A crop-row robot looks ahead to both sides with two infrared range sensors. This bracket carries them under the front of its deck.

Datum: centre of the bracket's front face, level with its upper mounting face.

- It hangs from two M3 threaded spacers, 5.5 mm across flats, at 4.5 mm to each side and 11 mm behind the face. Screws enter from below.
- Each sensor faces 35° outward from straight ahead. The middle of its back is 30.1 mm to the side, 14 mm behind the datum and 8 mm below it.
- Each sensor has two ears with 3.2 mm holes, 37 mm apart, for M3 screws and nuts. It is 44.5 mm long over the ears and weighs a few grams; its plug points down.
- Outdoors, dry, on a machine that walks.
- Five a year.

The sensors weigh next to nothing, so what matters is holding two angles. One strip of 1.52 mm 5052 does it: a flat middle 20 mm wide and two 48 mm wings swept back 35°. The sensors' outer screws are then 5 mm from the wing tips.

A tab at the top of the middle folds back 16 mm and takes the two spacer screws. It is 17 mm wide, which fits on the flat between the wing bends. The wings' top edge lies 3.04 mm below the tab's face, level with the end of the tab's bend, so the two kinds of bend never meet. The brake folds the wings first and the tab last.

All holes are 3.4 mm for M3. The band is 22 mm high overall, and the wing tips are rounded 1.5 mm.

The part in CadQuery (millimetres):

```python
"""Sensor band. Flat middle with a tab at its top, and two wings swept back for the range sensors."""

import math

import cadquery as cq

PLATE = 1.52
M3_CLEAR = 3.4
FLANGE_R = 1.5
BAND_MID = 20
WING_L = 48
WING_SWEEP = 35
BAND_H, BAND_DROP = 22, 2 * PLATE  # the wings' top edge lies one bend below the tab
TAB_W, TAB_L, TAB_HOLE_IN, TAB_PAIR = 17, 16, 11, 9
SENSOR_ALONG, SENSOR_DOWN = 24.5, 8  # the sensor's middle on its wing
SENSOR_EARS = 37
TAB_HOLES = (-TAB_PAIR / 2, TAB_PAIR / 2)

COS, SIN = math.cos(math.radians(WING_SWEEP)), math.sin(math.radians(WING_SWEEP))


def wing(side):
    """A sensor's seat on the band: x to the right along the wing, y up, z out of its face."""
    return cq.Plane(
        origin=(side * (BAND_MID / 2 + SENSOR_ALONG * COS), SENSOR_ALONG * SIN, -SENSOR_DOWN),
        xDir=(COS, side * SIN, 0),
        normal=(side * SIN, -COS, 0),
    )


tip = (BAND_MID / 2 + WING_L * COS, WING_L * SIN)
right = [
    (BAND_MID / 2, 0),
    tip,
    (tip[0] - PLATE * SIN, tip[1] + PLATE * COS),
    (BAND_MID / 2 - PLATE * math.tan(math.radians(WING_SWEEP / 2)), PLATE),
]
left = [(-x, y) for x, y in reversed(right)]

# the bends are PLATE inside and 2 * PLATE outside
band = (
    cq.Workplane("XY", origin=(0, 0, -BAND_H))
    .polyline(right + left)
    .close()
    .extrude(BAND_H - BAND_DROP)
    .edges("|Z and >>Y[1]")
    .fillet(PLATE)
    .edges("|Z and <Y")
    .fillet(2 * PLATE)
    .edges()
    .filter(lambda e: abs(e.Length() - PLATE) < 0.01 and abs(e.Center().x) > BAND_MID)
    .fillet(FLANGE_R)
)

tab = (
    cq.Workplane("YZ")
    .polyline([(0, 0), (TAB_L, 0), (TAB_L, -PLATE), (PLATE, -PLATE), (PLATE, -BAND_H), (0, -BAND_H)])
    .close()
    .extrude(TAB_W / 2, both=True)
    .edges(cq.selectors.NearestToPointSelector((0, PLATE, -PLATE)))
    .fillet(PLATE)
    .edges("|X and <Y and >Z")
    .fillet(2 * PLATE)
)

band = (
    band.union(tab)
    .copyWorkplane(cq.Workplane("XY"))
    .pushPoints([(x, TAB_HOLE_IN) for x in TAB_HOLES])
    .hole(M3_CLEAR, 2 * PLATE)
)
for side in (-1, 1):
    band = (
        band.copyWorkplane(cq.Workplane(wing(side)))
        .pushPoints([(-SENSOR_EARS / 2, 0), (SENSOR_EARS / 2, 0)])
        .hole(M3_CLEAR, 2 * PLATE)
    )

result = band
```
